- Sits inside a belt idler, between the inner rings of its two 6204 ball bearings (20 x 47 x 14).
- Measured from the idler's mid-plane, the outer rings rest on shoulders at -17 and +17.
- A 20 mm stud runs through both bearings and doesn't turn. Its M12 nut clamps the whole inner stack with up to 20 kN.
- The inner rings are about 28.6 across at their shoulders; seals and balls lie outside that.
- The idler's bore between the bearings is 41 and turns at belt speed.
- Quantity: 40 a year.

This piece decides whether the bearings run free. The outer rings sit 34 mm apart, so the spacer is 34 mm long too. Any shorter, and the nut would draw the inner rings together and load the balls sideways.

I turn it from S355 bar. The bore is 20.1 mm, so it slides over the stud. The outside is 27 mm, which stays on the inner rings' faces and off the seals, and clears the turning bore by 7 mm all round.

With my 0.5 mm chamfer outside, and the inner rings' own corners of about 1 mm at the bore, each end bears on a ring about 22 to 26 mm across, or 151 mm². At 20 kN that is 133 MPa, well below yield, so the length holds when the nut is tightened. The chamfers keep burrs off the bearing faces. The steel is blackened against rust.

CAD program (FreeCAD, mm):

```python
"""Idler spacer."""

import FreeCAD as App
import Part
from FreeCAD import Vector

IDLER_HALF = 33
IDLER_BEARING = (20, 47, 14)


def bush(bore, outside, z0, z1, edge=0.5):
    """A turned ring. Square outside corners are broken by edge."""
    base = Vector(0, 0, z0)
    ring = Part.makeCylinder(outside / 2, z1 - z0, base)
    ring = ring.cut(Part.makeCylinder(bore / 2, z1 - z0, base))
    rims = [e for e in ring.Edges if isinstance(e.Curve, Part.Circle)]
    return ring.makeChamfer(edge, rims)


reach = IDLER_HALF - 2 - IDLER_BEARING[2]

result = bush(IDLER_BEARING[0] + 0.1, 27, -reach, reach)
Part.show(result)
```
